Below a small motor's lower bearing, a lead screw slides out through a fixed carrier. This part steadies it. Heights are measured down from the bearing's lower face.

- Carrier: a 21 mm bore with its floor at 2.6 mm, then a 10 mm bore to 15 mm, then a 7 mm hole.
- Through it slide a 6.35 mm stainless screw and a smooth 6 mm rod, at up to 10 mm/s, without turning.
- A wave washer, 20.6 × 17.4 mm, stands on this part and presses the bearing up. It must work at 1.1 mm tall, where it gives 15 N, and never be flattened.
- The bearing's inner ring, 12 to 14.9 mm in diameter, turns at up to 470 rpm. In normal running it must stay clear, though lengths scatter by 0.3 mm.
- When the screw pulls the rotor down, with up to 130 N, this part must catch and brake it.
- Yearly need: 300.

Three jobs share one turned piece: guide, spring seat and brake. Acetal slides on stainless steel and can take a turning rotor for a moment.

The body is 9.95 mm in diameter and reaches 12 mm into the 10 mm bore. Its own bore is 6.55 mm, 0.2 mm over the screw, with a lead-in at each end so that the rod's end finds its way.

A flange, 20.8 mm wide and 1.5 mm thick, rests on the carrier's floor. Its top lies 2.6 − 1.5 = 1.1 mm below the bearing, which is the washer's working height. The washer also holds the bush down.

Inside the washer stands a thrust ring, 14.5 mm in diameter and 0.75 mm high. It leaves 0.35 mm to the inner ring, more than the 0.3 mm scatter. A rotor pulled down lands there while the washer is still 0.75 mm tall. The ring is narrower than the inner ring, so it never rubs the bearing's shield.

CAD program (build123d, mm):

```python
"""Guide bush. z = 0 is the body's lower end, 14.6 mm below the bearing's lower face; z points up, towards the bearing."""

from build123d import *

LEAD_IN = 0.4  # chamfer of bores, seats and shaft ends
WAVE_H = 1.1
BUSH_D, BUSH_BORE, BUSH_L, BUSH_FLANGE_D, BUSH_FLANGE_T = 9.95, 6.55, 13.5, 20.8, 1.5
ROTOR_FLOAT = 0.35  # room for the stack's scatter; pulled down by over 25 N, the rotor lands on the bush's thrust ring, which spares the wave washer
THRUST_RING_D, THRUST_RING_H = 14.5, WAVE_H - ROTOR_FLOAT
UP = (Align.CENTER, Align.CENTER, Align.MIN)
DOWN = (Align.CENTER, Align.CENTER, Align.MAX)
CUT = Mode.SUBTRACT


def seat(d, depth):
    """A bore with its lead-in, at the current locations."""
    Hole(d / 2, depth)
    Cone(d / 2, d / 2 + LEAD_IN, LEAD_IN, align=DOWN, mode=CUT)


with BuildPart() as bush:
    Cylinder(BUSH_D / 2, BUSH_L, align=UP)
    chamfer(bush.edges().sort_by(Axis.Z)[0], LEAD_IN)
    with Locations((0, 0, BUSH_L)):
        Cylinder(BUSH_FLANGE_D / 2, BUSH_FLANGE_T, align=DOWN)
    with Locations((0, 0, BUSH_L + THRUST_RING_H)):
        Cylinder(THRUST_RING_D / 2, THRUST_RING_H, align=DOWN)
        seat(BUSH_BORE, BUSH_L)
    with Locations(Location((0, 0, 0), (180, 0, 0))):
        seat(BUSH_BORE, BUSH_L / 2)

result = bush.part
```
